An M20 stud carries the head of a raised floor post and slides up and down as the floor is levelled. This part keeps the stud upright. It is held in a 27.5 mm hole in a 6.35 mm steel cap and hangs into a channel with 36 mm between its walls. A nut turns on the cap, so nothing may stand above the cap's top face. At its highest setting the stud's full diameter ends 49.7 mm below that face. The head can bring 180 N m of tilt. The stud has 55 µm of zinc, and the damp air below the floor calls for similar protection here, without whiskers. 3,000 a year.

Length is what tames the tilt, and the stud's end limits it. A 45 mm tube set 3 mm below the cap's top ends at 48 mm, so the stud always fills it. The 180 N m then becomes two side forces of 4 kN. The sunken end leaves a corner for a fillet weld under the nut.

DN 20 pipe in S235, 26.9 mm across, fits the hole and is sawn to length. With a 20.5 mm bore its wall is 3.2 mm. The lower force acts about 42 mm below the cap: 167 N m on a modulus of 1,266 mm³, or 132 MPa against 235.

Welding can pull the tube out of round, so the bore is drilled afterwards. Hot-dip zinc on bore and stud takes at least 0.22 mm of the 0.5 mm clearance. The remaining play lets the head lean slightly, which I accept for a stud that slides freely.

CAD program (FreeCAD, mm):

```python
"""Guide tube. Its upper end lies on z = 0, which is 3 mm below the cap's top face."""

import FreeCAD as App
import Part
from FreeCAD import Vector

GUIDE_D, GUIDE_BORE, GUIDE_L = 26.9, 20.5, 45

base = Vector(0, 0, -GUIDE_L)
tube = Part.makeCylinder(GUIDE_D / 2, GUIDE_L, base)
bore = Part.makeCylinder(GUIDE_BORE / 2, GUIDE_L, base)

result = tube.cut(bore)
Part.show(result)
```
